- The user watches needles land on a sample through this piece, with a microscope above it.
- It closes a 55 mm round opening in the lid of a vacuum chamber.
- Datum: the opening's axis. The lid is 8 mm thick; the pocket for this piece is 65.4 mm across, and its depth follows the piece.
- An O-ring of 58 mm bore and 1.5 mm cord lies in the pocket's floor, in a groove that ends at 62.2 mm.
- A metal ring of 55 mm bore, on a soft cushion, holds it from above.
- Load: 1 bar from above, for days at a time.
- A table at up to 450 °C faces it from about 35 mm below, and may heat up at 5 K/min.
- It is wiped with isopropanol.
- Needed: 60 a year.

This is a clear disc that carries 1 bar while one face looks at a 450 °C table. Heat makes its middle warmer than its rim. Quartz expands by only about 0.5 µm per metre and kelvin, so that difference causes little stress.

The thickness follows from the pressure. The disc is carried on the O-ring's mean circle, 59.5 mm across. At 4 mm the stress in the middle is 1.19 × 0.101 × 29.75² / 4² = 6.7 MPa. I keep glass under lasting load below 7 MPa. At 3 mm it would reach 12 MPa.

The diameter is 65 mm: 0.2 mm of play all round in the pocket, and 1.4 mm of cover outside the seal groove. I cut the disc from polished plate, so both faces are ready for sealing and viewing. Only the edge is ground. A 0.3 mm chamfer on both rims guards against chips, from which cracks would start.

The model, in build123d:

```python
"""Window."""

from build123d import *

WINDOW_D = 65
WINDOW_T = 4
WINDOW_EDGE = 0.3
UPRIGHT = (Align.CENTER, Align.CENTER, Align.MIN)


def within(frames, places):
    """Each of the places in each of the frames."""
    listed = lambda v: v if isinstance(v, list) else [v]
    return [frame * place for frame in listed(frames) for place in listed(places)]


def raised(places, height):
    return within(places, Pos(0, 0, height))


def boss(d, start, end, places=Pos()):
    with Locations(*raised(places, start)):
        Cylinder(d / 2, end - start, align=UPRIGHT)


with BuildPart() as window:
    boss(WINDOW_D, 0, WINDOW_T)
    chamfer(window.edges().filter_by(GeomType.CIRCLE), WINDOW_EDGE)

result = window.part
```
